- Joins a press-on tyre to the driven axle of a small vehicle; two per vehicle, 400 a year.
- Datum: the tyre's inner edge, on the vehicle's side. Distances run outward.
- Tyre: steel band, 120 mm bore, 40 mm wide, pressed on from the datum side. Its bore varies within a tolerance.
- Axle: 20 mm, ending at 46.5 mm, with a 6 × 6 × 25 mm key from 20 to 45 mm that stands 2.5 mm out of the shaft.
- A 26 mm spacer ring on the axle stops the hub at 19 mm.
- A 30 mm washer and an M8 screw on the axle's end clamp it, and add 12 mm.
- A fixed bearing housing, 52 mm across, reaches in to 15 mm.
- The vehicle's cover is at 63 mm.
- Peak torque 24 N m; wheel load up to 610 N.

The bearing housing stands partly inside the wheel, so the hub is a dish: 100 mm across and 19 mm deep. It clears the housing by 4 mm and keeps the tyre close over the bearings. A 10 mm rim is left under the tyre.

I turn it from 6061. Rim, dish and bore are cut in one chucking, so the tyre runs true to the axle. The rim is 0.08 mm over the band's bore and knurled, so that it grips over the band's whole tolerance. A lip 2 mm high at the outer edge stops the band.

The bore is 28 mm long and ends at 47 mm, 0.5 mm beyond the axle, so the washer clamps the hub and not the shaft. At 24 N m the key pushes with 2400 N. On 19 mm of straight key, 2.5 mm high, that is about 50 MPa, which this alloy carries easily. The keyway is broached right through.

The part in CadQuery (millimetres):

```python
"""Wheel hub. The rim is knurled, so that the tyre's band grips over its whole tolerance; the band seats on the lip."""

import cadquery as cq

LEAD = 0.5  # lead-in chamfers
KEY = 6
KEY_HUB = 2.8
WHEEL_W = 40
RIM_D = 120
BEARING_BORE = 20
HUB_DISH, HUB_DISH_DEEP, HUB_LIP, HUB_BOSS, HUB_L = 100, 19, 2, 50, 47
TYRE_PRESS = 0.08


def half_section(*points):
    """The section (radius, z) of a round piece, ready to revolve."""
    return cq.Workplane("XZ").polyline(points).close()


def hub_keyway(bore_d, length):
    return cq.Workplane("XY").box(bore_d / 2 + KEY_HUB, KEY, length, centered=(False, True, False))


def hub_profiles():
    """Rim, boss and dish, in turn round the section."""
    rim, lip, hole, boss = (RIM_D + TYRE_PRESS) / 2, RIM_D / 2 + HUB_LIP, BEARING_BORE / 2, HUB_BOSS / 2
    return (
        [(rim - 1, 0), (rim, 1), (rim, WHEEL_W), (lip, WHEEL_W), (lip, WHEEL_W + HUB_LIP)],
        [(boss, WHEEL_W + HUB_LIP), (boss, HUB_L - 1), (boss - 1, HUB_L)],
        [(hole, HUB_L), (hole, HUB_DISH_DEEP + LEAD), (hole + LEAD, HUB_DISH_DEEP), (HUB_DISH / 2, HUB_DISH_DEEP), (HUB_DISH / 2, 0)],
    )


hub = (
    half_section(*sum(hub_profiles(), []))
    .revolve(360, (0, 0, 0), (0, 1, 0))  # the knurl's teeth stand above this plain rim
    .cut(hub_keyway(BEARING_BORE, HUB_L))
)

result = hub
```
